Cables run through the middle of a robot's shoulder drive, inside a rotor that spins at about 3,490 rpm. This tube turns slowly with the output and keeps the two apart. Distances run rearward from the shoulder in the torque sensor on which its front end lands.

- Sensor: 30 mm pilot from 0 to 6 mm, O-ring to 8 mm, thread M32 × 0.75 to 16 mm; 27 mm bore ahead.
- Grease seal on the rotor: 30 mm lip, 20.5 to 24.5 mm.
- Rotor bore: 32 mm, from 25 to 151 mm.
- Encoder ring: 30 mm bore, centred at 153.6 mm, held by two M2 set screws.
- Ball bearing: 30 mm bore, 157 to 161 mm. A fixed cable mouth starts at 161.4 mm.

A 21 mm bundle runs in the middle, with a 2 mm lead beside it. The tube is fitted from the front, already screwed to the sensor, and must come out the same way.

The tube has to slide backward through the seal, the rotor, the ring and the bearing, so nothing behind the thread may be larger than 30 mm. Only the threaded collar at the front is 32 mm. The tail tapers over its last millimetre to open the seal's lip.

The centred bundle and its side lead need 2 × (10.5 + 2) = 25 mm, so the bore is 27 mm. That leaves a wall of 1.5 mm and an air gap of 1 mm to the rotor.

The seal's lip runs on the tube at about 5.4 m/s. Stainless 420, turned, hardened and ground, resists that wear, and the same ground surface fits pilot, ring and bearing.

Set screws raise burrs. A groove 2 mm wide and 0.15 mm deep under the encoder ring keeps them below the ground surface, so the tube can still be drawn out.

CAD program (CadQuery, mm):

```python
"""Guide tube 40. z runs forward, toward the output: the sensor's shoulder, from which the brief measures rearward, lies at z = 75, and the tail ends at z = -86."""

import cadquery as cq

REGISTER = 0.015

SHIELD = 8
POST = 15
PILOT = 3
BRIM = 5
ENCODER_RING = 3.6
RING_GAP = 0.7
SET_GROOVE = (2, 0.15)
TUBE_THREAD = (2, 0.75)  # by how much a guide tube's thread is larger than the tube, and its pitch
SENSOR_RELIEF = 0.8
LEAD_GROOVE = (3, 6)

# The motor end of a drive. z runs toward the output, from the seat in the casting.
stack, winding, floor = 32, 5.5, 2
tube_d, tube_bore = 30, 27
brake = (38, 84, 18)

stack_z = floor - 1.5 - winding
cup_z = stack_z - stack - winding - 3.5
brake_z = cup_z - SHIELD
reader_z = brake_z - brake[2]
fast_z = reader_z - 0.5 - ENCODER_RING
slow_z = fast_z - RING_GAP - ENCODER_RING
board_z = reader_z - POST
tail_z = board_z + 1

# The output end of a drive: hat-type strain wave set, crossed roller bearing and torque sensor
screw, flange, bearing, spline, disc = 6, 6, 29, 17, 14

ring_z = flange + BRIM + bearing
spline_z = ring_z + 1
sensor_z = spline_z + spline
spoke_z = sensor_z + SENSOR_RELIEF
disc_z = sensor_z + disc
out_z = disc_z + screw + 1 + PILOT
tube_z = out_z - LEAD_GROOVE[1] - 1
relief_z = (spoke_z + tube_z) / 2


def ring(bore, outside, z0, z1):
    return cq.Workplane("XY", origin=(0, 0, z0)).circle(outside / 2).circle(bore / 2).extrude(z1 - z0)


def tube_profile():
    """Its outside is smooth from the tapered tail, which opens the seal's lip, to the thread: it goes in and comes out with the sensor."""
    r, thread = (tube_d - REGISTER) / 2, (tube_d + TUBE_THREAD[0]) / 2
    return [
        (r - 0.4, tail_z), (r, tail_z + 1), (r, spoke_z),
        (thread - 0.3, spoke_z), (thread, spoke_z + 0.3),
        (thread, relief_z - 0.3), (thread - 0.3, relief_z),
        (r, relief_z), (r, tube_z - 0.4), (r - 0.4, tube_z),
    ]


groove_z = slow_z + ENCODER_RING / 2

tube = (
    cq.Workplane("XZ")
    .polyline([(tube_bore / 2, tail_z), *tube_profile(), (tube_bore / 2, tube_z)])
    .close()
    .revolve(360, (0, 0), (0, 1))
    .cut(ring(tube_d - 2 * SET_GROOVE[1], tube_d + 1, groove_z - SET_GROOVE[0] / 2, groove_z + SET_GROOVE[0] / 2))
)

result = tube
```
